Please design the carrier for a joint's output encoder magnet. It sits on the rear end of an aluminium tube that turns with the output at up to 40 rpm.

Measured from the module's rear face, the tube is 29.98 mm in diameter up to a shoulder at 14. A shim, 30 x 36 mm and 0.2 to 0.8 thick, goes between shoulder and carrier to set the sensor gap; count on 0.5. The tube has a relief groove from 8.2 to 10.2 for whatever grips it.

The magnet ring, 42 x 55 x 1 mm, is bonded on with its tracks facing the output at 13.7, where a sensor waits 0.4 mm away. Below, a circuit board's face is at 6, and a motor connector on it reaches up to 11.2 and in to radius 22. That board is fitted afterwards. The carrier must come off again without damage to the tube. It carries no load beyond its own inertia.

The connector decides the shape. Its top is at 11.2, so the magnet sits on a thin disc from 11.7 to 12.7, and all the length for guidance goes into a slim sleeve of 37 mm that stays inside radius 22.

The sleeve runs from 6.7 to 13.5 and slides on the tube with 0.02 mm of play. Its front face stops on the shim, which sets the gap, and ends 0.2 mm below the magnet's tracks. A 41.95 mm step centres the ring.

Two M2 set screws at 90 degrees, at height 9.2, press into the tube's relief groove, so burrs do not lock the sleeve. They are reached from the side before the board goes on.

It is turned from free-cutting steel, which takes small threads well and backs the magnet. Bore and sleeve come from one chucking. The shim face and magnet seat follow after parting off, and the set screws' threads are drilled in a jig.

CAD program (OpenSCAD, mm):

```openscad
// Output encoder hub. Slides up to the shim on the tube's shoulder, and is held by two set screws

$fn = 192;
eps = 0.01;

LEAD = 0.3;
BREAK = 0.2;
BOND = 0.05;
TUBE_END_D = 30;
COVER_Z = 15;
MAGNET_BORE = 42;
MAGNET_D = 55;
TRACK_T = 1;
DISC_T = 1;
OUTPUT_GAP = 0.4;
SENSOR_T = 0.9;
SLEEVE_D = 37;
SLEEVE_Z = 6.7;
SLEEVE_TOP = 13.5;
SET_SCREW_Z = 9.2;
SET_SCREW_TURNS = [0, 90];
OUTPUT_MAGNET_TOP = COVER_Z - SENSOR_T - OUTPUT_GAP;
OUTPUT_DISC_TOP = OUTPUT_MAGNET_TOP - TRACK_T;

function toward(from, to, distance) = from + distance * (to - from) / norm(to - from);

// The corners (diameter, z) of a turned outline; a third number chamfers that corner.
function chamfered(outline) =
    let (n = len(outline), corners = [for (p = outline) [p[0] / 2, p[1]]])
    [for (k = [0 : n - 1])
        each len(outline[k]) > 2
            ? [for (other = [corners[(k + n - 1) % n], corners[(k + 1) % n]])
                toward(corners[k], other, outline[k][2])]
            : [corners[k]]];

OUTPUT_HUB_OUTLINE = [
    [TUBE_END_D, SLEEVE_Z, BREAK],
    [SLEEVE_D, SLEEVE_Z, BREAK],
    [SLEEVE_D, OUTPUT_DISC_TOP - DISC_T],
    [MAGNET_D, OUTPUT_DISC_TOP - DISC_T, BREAK],
    [MAGNET_D, OUTPUT_DISC_TOP],
    [MAGNET_BORE - BOND, OUTPUT_DISC_TOP],
    [MAGNET_BORE - BOND, SLEEVE_TOP, BREAK],
    [TUBE_END_D, SLEEVE_TOP, LEAD]
];

// On the set screws' axes, z pointing outward.
module set_screw_places(radius) {
    for (turn = SET_SCREW_TURNS)
        rotate([0, 0, turn])
            translate([radius, 0, SET_SCREW_Z])
                rotate([0, 90, 0])
                    children();
}

difference() {
    rotate_extrude()
        polygon(chamfered(OUTPUT_HUB_OUTLINE));
    set_screw_places(SLEEVE_D / 2)
        translate([0, 0, -SLEEVE_D / 4])
            cylinder(h = SLEEVE_D / 4 + eps, d = 2);  // M2
}
```
